This piece steers the moving end of a vacuum interrupter, so that no twist reaches its bellows, and carries a wear flag.

Datum: the stem's rear end face. The stem is 19 mm, with two upright flats 16 mm apart, left and right of the axis. A terminal angle lies on the datum; its leg, 25.4 mm wide and 4 mm thick, must not turn. A wave washer (23.6 × 19.6 mm) presses back with 35 N at 15.5 mm ahead, inside an end cap bored 24.7 mm there, and 35 mm from 14.4 mm ahead to its rim, 5.9 mm ahead.

Housing grooves at axis height take 38 × 6.5 mm, play excluded. Behind the datum, 9.8 mm is free.

The flag's socket, 6.2 × 5.1 × 7 mm deep, tops out 32 mm above the axis, 0.4 to 5.5 mm ahead. Its rear wall has a 2 × 2.9 mm catch window, centred 4.25 mm down; a 0.9 mm key stands on its right wall (from the front), 1.5 to 2.5 mm ahead.

Plastics: V0. Yearly: 15,000.

Keys, lugs and a clip in one insulating piece call for moulding. Glass-filled PBT is stiff and comes in a V0 grade.

The hub runs 15.5 mm along the stem, from washer to angle, so the washer takes up all end play. Its bore has 0.15 mm of play on the flats, which limits free turn to about 0.8° each way. The bore is tightest at the collar's front plane and opens by 0.5° both ways, so two cores can leave it.

Two cheeks, 25.5 mm apart inside, hold the angle's leg. They reach 9.5 mm behind the datum, inside the free length. Lugs on their outsides run in the housing grooves.

A 6 × 5 mm post carries the flag. A barb 0.4 mm high catches its window, and a rebate in one corner lets the flag on one way round only.

Collar, lower post and lugs are hollowed to walls of 2 to 2.75 mm at the root, against sinks. Draft thins those of the lugs to about 1.8 mm at their rear ends.

The model, in build123d:

```python
"""Guide. The front of its collar lies on z = 0, the post points along y, and z to the rear: the stem's end face is at z = 5.5."""

from build123d import *

BAR_T = 16
SHOULDER_L = 2
CHAMBER_L = 16.5
CERAMIC_L = 15
BELLOWS_L = 15.5
CAP_L = 9
CAP_T = 0.5
RING_T = 0.4
BOSS_H = 2
TAIL_D = 19
TAIL_FLATS = 16
DRAFT = 0.5
WALL, WEB, ROOT_R = 2, 2.5, 0.5
GUIDE_D, GUIDE_T, GUIDE_L, RIM_GAP = 34.5, 4, 15, 0.4
GUIDE_CORE_D, GUIDE_HUB_D, GUIDE_HUB_L, GUIDE_PLAY = 29, 23, 5.5, 0.15
WAVE_H = 0.9
CHEEK_SPAN, CHEEK_H = 29.5, 16.5
LUG_SPAN, LUG_H = 38, 6.5  # the lugs run in the grooves of the housing
POST_W, POST_D, POST_TOP, POST_R = 6, 5, 32, 0.8
FLAG_H = 7
FLAG_PLAY = 0.2
KEY_W, KEY_D = 1, 2.2  # a rebate in one corner of the post takes the flag one way round only
BARB_W, BARB_H, BARB_L, BARB_DROP = 1.6, 0.4, 2.5, 5.5  # on the back of the post
CHAMBER_Y = BAR_T + SHOULDER_L
FRONT_RING_Y = CHAMBER_Y + CHAMBER_L
CERAMIC_Y = FRONT_RING_Y + RING_T
BELLOWS_Y = CERAMIC_Y + CERAMIC_L + RING_T
CAP_Y = BELLOWS_Y + BELLOWS_L
TAIL_Y = CAP_Y - BOSS_H + CAP_T
GUIDE_Y = CAP_Y + CAP_L + RIM_GAP
GUIDE_NECK_L = GUIDE_Y - TAIL_Y - WAVE_H
OUTWARD = (Align.CENTER, Align.MIN)


def pair(inner, outer, height):
    """Two rectangles, one on each side of the axis, between an inner and an outer span."""
    with BuildSketch() as both:
        with GridLocations((inner + outer) / 2, 0, 2, 1):
            Rectangle((outer - inner) / 2, height)
    return both.sketch


def round_roots(piece, z, hub_d):
    """Rounds the foot of a hub where it stands on the web at z."""
    feet = piece.edges().filter_by_position(Axis.Z, z - 0.01, z + 0.01).filter_by(GeomType.CIRCLE)
    fillet(feet.filter_by(lambda edge: edge.radius < hub_d / 2), ROOT_R)


inner, catch = CHEEK_SPAN - 2 * WALL, POST_TOP - BARB_DROP
with BuildPart() as guide:
    with BuildSketch():
        Circle(GUIDE_D / 2)
    extrude(amount=GUIDE_T, taper=DRAFT)
    with BuildSketch():
        RectangleRounded(POST_W, POST_TOP, POST_R, align=OUTWARD)
    extrude(amount=POST_D, taper=DRAFT)
    with BuildSketch(Plane.YZ):
        Polygon((catch, POST_D), (catch + BARB_L, POST_D), (catch + BARB_H, POST_D + BARB_H), (catch, POST_D + BARB_H), align=None)
    extrude(amount=BARB_W / 2, both=True)
    with Locations((-POST_W / 2, POST_TOP, POST_D)):
        Box(2 * KEY_W, 2 * (FLAG_H + FLAG_PLAY), 2 * KEY_D, mode=Mode.SUBTRACT)
    with BuildSketch(Plane.XY.offset(WEB)):  # cored from behind
        Circle(GUIDE_CORE_D / 2)
        Rectangle(POST_W - 2 * WALL, POST_TOP - FLAG_H, align=OUTWARD)
    extrude(amount=POST_D, taper=-DRAFT, mode=Mode.SUBTRACT)
    with BuildSketch():
        add(pair(inner, CHEEK_SPAN, CHEEK_H))
        add(pair(inner, LUG_SPAN, LUG_H))
    extrude(amount=GUIDE_L, taper=DRAFT)
    with BuildSketch(Plane.XY.offset(WEB)):  # the lugs are hollow toward the axis
        add(pair(inner - WALL, LUG_SPAN - 2 * WALL, LUG_H - 2 * WALL))
    extrude(amount=GUIDE_L, taper=-DRAFT, mode=Mode.SUBTRACT)
    with BuildSketch():
        Circle(GUIDE_HUB_D / 2)
    extrude(amount=GUIDE_HUB_L, taper=DRAFT)
    round_roots(guide, WEB, GUIDE_HUB_D)
    with BuildSketch():  # reaches into the end cap
        Circle(GUIDE_HUB_D / 2)
    extrude(amount=-GUIDE_NECK_L, taper=DRAFT)
    with BuildSketch() as bore:  # keys on the flats of the stem
        Circle((TAIL_D + GUIDE_PLAY) / 2)
        Rectangle(TAIL_FLATS + GUIDE_PLAY, GUIDE_HUB_D, mode=Mode.INTERSECT)
    extrude(amount=GUIDE_HUB_L, taper=-DRAFT, mode=Mode.SUBTRACT)
    extrude(bore.sketch, -GUIDE_NECK_L, taper=-DRAFT, mode=Mode.SUBTRACT)

result = guide.part
```
